An electric actuator lifts a mower's deck, and its rear eye sits in a fork of two upright plates. Design the inner plate. The pin's axis is the datum, x rearward, z up, in mm.
- The actuator pushes back on the fork with 3,000 N, nearly level; each plate takes half.
- The plates stand 21 apart, with the 19.6 wide eye between them.
- The pin is a 10 mm shoulder screw. It passes through this plate and screws into the outer one. Its shoulder is 30 long, measured from the outer plate's inner face.
- The actuator's gearbox starts 14 ahead of the axis and is wider than the fork's gap.
- Below lies an 8 mm steel ledge, top at z -22, from x -12 to 68. It may be cut to suit.
- The body is welded, then powder coated; the plate must find its own place.
- 600 a year, outdoors.

The pin's shoulder limits the thickness: 30 less the gap of 21 leaves 9 mm. Plate of 7.94 mm fits, with 1 mm of end play under the screw's head. Half the push on that thickness is 1,500 / (10 × 7.94) = 19 MPa, so S235 is ample.

Round the pin the nose has a radius of 12 mm, which stays 2 mm clear of the gearbox. The push is rearward, so the foot runs 66 mm behind the pin and only 9 mm ahead of it. A tab 36 mm long drops through the ledge and sets the plate's place without a jig.

All of this is one flat outline, so it is laser cut. The pin hole is 10.3 mm and is masked when the body is coated, as paint would close the play.

CAD program (CadQuery, mm):

```python
"""Actuator cheek."""

import math
import cadquery as cq

T_LEVER = 7.94
PIN_HOLE = 10.3
FORK_H = 22
FORK_NOSE = 12
LEDGE_L = 80
FORK_TAB = 36


def polar(r, angle, centre=(0, 0)):
    return centre[0] + r * math.cos(math.radians(angle)), centre[1] + r * math.sin(math.radians(angle))


def leaving(a, b):
    """The angle at which a band that runs anticlockwise round circles (x, y, r) leaves a for b."""
    return math.degrees(math.atan2(b[1] - a[1], b[0] - a[0]) - math.acos((a[2] - b[2]) / math.dist(a[:2], b[:2])))


hole = PIN_HOLE

heel = (6 - FORK_NOSE, -FORK_H, 3)
toe = (LEDGE_L - FORK_NOSE - 8, -FORK_H, 6)
nose = (0, 0, FORK_NOSE)

top = leaving(toe, nose)
back = leaving(nose, heel) + 360
# where the back edge meets the ledge
back_x = (FORK_NOSE + FORK_H * math.sin(math.radians(back))) / math.cos(math.radians(back))
tab_x = LEDGE_L / 2 - FORK_NOSE

result = (
    cq.Workplane("XZ")
    .moveTo(toe[0] + toe[2], -FORK_H)
    .threePointArc(polar(toe[2], top / 2, toe), polar(toe[2], top, toe))
    .lineTo(*polar(FORK_NOSE, top))
    .threePointArc(polar(FORK_NOSE, (top + back) / 2), polar(FORK_NOSE, back))
    .lineTo(back_x, -FORK_H)
    .lineTo(tab_x - FORK_TAB / 2, -FORK_H)
    .lineTo(tab_x - FORK_TAB / 2, -FORK_H - T_LEVER)
    .lineTo(tab_x + FORK_TAB / 2, -FORK_H - T_LEVER)
    .lineTo(tab_x + FORK_TAB / 2, -FORK_H)
    .close()
    .moveTo(0, 0)
    .circle(hole / 2)
    .extrude(T_LEVER / 2, both=True)
)
```
